Inside a quad's twin-tube damper, the piston runs in a separate cylinder, with oil and air in the jacket round it. Heights are from the shoulder of the base valve, on which the cylinder stands.

- Base valve: a 20.24 mm spigot enters the foot by 2.5 mm, as a press fit.
- Rod guide: a 20.24 mm spigot enters the top by 5 mm, also pressed, up to a shoulder at 100.4 mm.
- Piston ring: 20.0 mm outside, running between 27 and 85 mm.
- Outer tube: 29 mm bore. The jacket must take 4 ml of displaced oil besides its filling, so stay under 24 mm outside.
- Loads: 85 bar inside; 1,550 N end to end in a landing.
- Clean mineral oil. 200,000 a year.

A cold-drawn mild steel tube already has the bore a PTFE ring needs, so I use one of 22 mm outside and 20 mm bore, and leave the running surface as drawn. It is sawn and turned to 100.4 mm.

Only the ends are machined. Each gets a socket of 20.2 mm, 5.3 mm deep, which grips the spigots by 0.04 mm and keeps them concentric with the bore. A short cone leads from the socket into the running bore, so the ring meets no step on its way in. Both ends are the same, so the tube can't be fitted upside down.

At the sockets the wall is 0.9 mm, and 85 bar there gives 8.5 × 20.2 / 1.8 = 95 MPa. The end faces, less their 0.2 mm chamfers, have 33 mm² and carry the landing at 47 MPa. Both are well within mild steel, which yields at 235 MPa. The press fit is not: it stretches the socket wall by 0.04 / 20.2 = 0.2%, which would be 0.002 × 210,000 = 420 MPa if the spigots didn't give. So the sockets can yield a little as the spigots go in. Drawn tube bears so small a stretch without cracking, and a wall at 235 MPa still grips with 235 × 1.8 / 20.2 = 21 MPa, against the oil's 8.5 MPa.

The part in CadQuery (millimetres):

```python
"""Inner cylinder."""

import cadquery as cq

EYE_D = 30
TUBE_D = 32
TUBE_END_X = 141
MOUTH_D = 29.4
RIM_T = (TUBE_D - MOUTH_D) / 2
CAP_X = EYE_D / 2
CAP_T = 2.5
NOSE_H = 2.3
BUMP_SEAT_X = TUBE_END_X - RIM_T
CLOSER_T = 2
CLOSER_X = BUMP_SEAT_X - CLOSER_T
GUIDE_H = 18
SOCKET_D, SOCKET_L, SOCKET_LEAD = 20.2, 5.3, 0.5  # both ends of the cylinder are bored to this
GUIDE_SPIGOT = 5
GUIDE_X = CLOSER_X - GUIDE_H
LAND_H = 0.8
BORE, CYLINDER_D, CYLINDER_EDGE = 20, 22, 0.2
VALVE_X, VALVE_T, VALVE_SPIGOT = CAP_X + NOSE_H + CAP_T, 5.6, 2.5
FOOT_H = 2.2
VALVE_TOP_X = VALVE_X + FOOT_H + VALVE_T
CYLINDER_X = VALVE_TOP_X - LAND_H - VALVE_SPIGOT
CYLINDER_L = GUIDE_X + GUIDE_SPIGOT - CYLINDER_X

r, bore, socket, middle = CYLINDER_D / 2, BORE / 2, SOCKET_D / 2, CYLINDER_L / 2

cylinder = (
    cq.Workplane("XZ")
    .polyline([
        (socket + CYLINDER_EDGE, 0),
        (r - CYLINDER_EDGE, 0),
        (r, CYLINDER_EDGE),
        (r, middle),
        (bore, middle),
        (bore, SOCKET_L + SOCKET_LEAD),
        (socket, SOCKET_L),
        (socket, CYLINDER_EDGE),
    ])
    .close()
    .revolve(360, (0, 0, 0), (0, 1, 0))
    .mirror("XY", (0, 0, middle), union=True)
)

result = cylinder
```
